- Holds the hose swivel of a pool cleaner to its body; undone by wet hands, without tools, whenever the drive is serviced.
- Datum: the body's top face, heights upward.
- The body's thread is 44 × 3 mm, 1 mm deep, from −17 up. Below it, two nibs reach a diameter of 45.6 mm between −26 and −21.
- A sleeve's flange, 42 mm across, must be clamped at +2.
- On it lie a 2 mm washer and the swivel's flange, 40 mm across and 3 mm thick, which must turn freely. The swivel's tube goes up from there, 36 mm across.
- A loose ring's hub ends at −27, with a 45.8 mm bore, and must not slip off upward.
- Loads: 100 N pull on the swivel, and about 310 N sideways where its tube leaves.
- Constant pulsing, chlorine, sun. 30,000 a year.

Three things have to be held at three heights, and one stepped bore does it. An inner step clamps the sleeve at +2. A shoulder above leaves the swivel's flange 0.45 mm of end play. The skirt ends 0.3 mm above the loose hub and overlaps it.

The lip round the tube is 3 mm high with 0.15 mm of play a side, and serves as the swivel's upper bearing. At 310 N it sees 310 / (36 × 2.65), about 3 MPa.

I mould it in UV-stabilised PP, which bears chlorine and sun and is supple enough for the thread to be stripped off its core like a bottle cap's. The ridge stands about 0.9 mm into the bore and has three turns. They overlap the body's thread by 0.65 mm, so the 100 N pull presses with only about 0.4 MPa. Twelve notches click over the nibs and keep the pulses from undoing it. Twelve flutes on the 50 mm outside give wet fingers a hold.

The part in build123d (millimetres):

```python
"""Hand nut. Its step clamps the sleeve (the locator) to the body; its shoulder keeps the swivel in, and its skirt the ring.

Origin on the axis at the skirt's lower end, 26.7 mm below the body's top face; z points up. The stations below put that face at 200.
"""

import math
from build123d import *

PLAY = 0.3  # end play of what turns
FIT = 0.1  # a side, where one moulding is pushed into another
THREAD_D, THREAD_PITCH, THREAD_DEPTH, THREAD_W, THREAD_TURNS = 44, 3, 1, 1.4, 4
THREAD_FROM = 183
BODY_TOP = 200
NIB_R, NIB_D, NIB_L = 22.8, 2.4, 4
LOCATOR_T = 2
THRUST_R = 20
WASHER_T = 2
SWIVEL_FLANGE_T = 3
JOURNAL_PLAY = 0.15
SWIVEL_R = 18
SWIVEL_PLAY = 0.45
NUT_R, NUT_TOP, NUT_ROUND, FLUTES, FLUTE_R, FLUTE_DEPTH, FLUTE_FROM = 25, 210.5, 5.5, 12, 11, 1, 4
HUB_TO = 173
THREAD_R = THREAD_D / 2
ROOT_R = THREAD_R - THREAD_DEPTH
NUT_CREST_R = ROOT_R + 0.35
WASHER_AT = BODY_TOP + LOCATOR_T
SWIVEL_AT = WASHER_AT + WASHER_T
NUT_AT = HUB_TO + PLAY


def outline(plane, *corners):
    """A closed sketch through corners (u, v), or (u, v, radius) where one is rounded."""
    with BuildSketch() as sketch:
        with BuildLine():
            Polyline(*[corner[:2] for corner in corners], close=True)
        make_face()
        for u, v, radius in (corner for corner in corners if len(corner) == 3):
            fillet(sketch.vertices().sort_by_distance((u, v, 0))[0], radius)
    return plane * sketch.sketch


def profile(*corners):
    """Half a section (radius, height), to be revolved about z."""
    return outline(Plane.XZ, *corners)


def thread(root_r, crest_r, start, turns):
    """The ridge of a right-handed thread with flanks of 30 degrees, which begins on +y."""
    middle = (THREAD_R + NUT_CREST_R) / 2
    root, crest = (THREAD_W / 2 + way * abs(r - middle) * math.tan(math.radians(30)) for way, r in ((1, root_r), (-1, crest_r)))
    with BuildPart() as ridge:
        with BuildLine() as path:
            Helix(THREAD_PITCH, THREAD_PITCH, middle)
        sweep(profile((root_r, -root), (crest_r, -crest), (crest_r - 0.05, crest), (root_r, root)), path.line, is_frenet=True)
    return [Location((0, 0, start + k * THREAD_PITCH), (0, 0, 90)) * ridge.part for k in range(turns)]


height, seat, shoulder = NUT_TOP - NUT_AT, WASHER_AT - NUT_AT, SWIVEL_AT + SWIVEL_FLANGE_T + SWIVEL_PLAY - NUT_AT
bore_r = THREAD_R + FIT
ridge = thread(THREAD_R + 0.5, NUT_CREST_R, THREAD_FROM + THREAD_PITCH - THREAD_W - NUT_AT - 0.02, THREAD_TURNS - 1)
with BuildPart() as nut:
    revolve(profile((bore_r + 0.7, 0), (NUT_R, 0), (NUT_R - 0.5, height, NUT_ROUND), (SWIVEL_R + JOURNAL_PLAY, height, 0.4), (SWIVEL_R + JOURNAL_PLAY, shoulder), (THRUST_R + 0.25, shoulder),
                    (THRUST_R + 0.35, seat), (bore_r, seat), (bore_r + 0.35, 0.5)), Axis.Z)
    add(ridge)
    # Notches that click over the body's nibs, so that the pulses can't shake the nut loose
    with PolarLocations(NIB_R - NIB_D / 2, FLUTES):
        Cone(NIB_D / 2 + 0.15, NIB_D / 2 + 0.05, NIB_L + 2, align=(Align.CENTER, Align.CENTER, Align.MIN), mode=Mode.SUBTRACT)
    with PolarLocations(NUT_R + FLUTE_R - FLUTE_DEPTH, FLUTES, 180 / FLUTES):
        with Locations((0, 0, FLUTE_FROM)):
            Cone(FLUTE_R, FLUTE_R + 0.6, height, align=(Align.CENTER, Align.CENTER, Align.MIN), mode=Mode.SUBTRACT)

result = nut.part
```
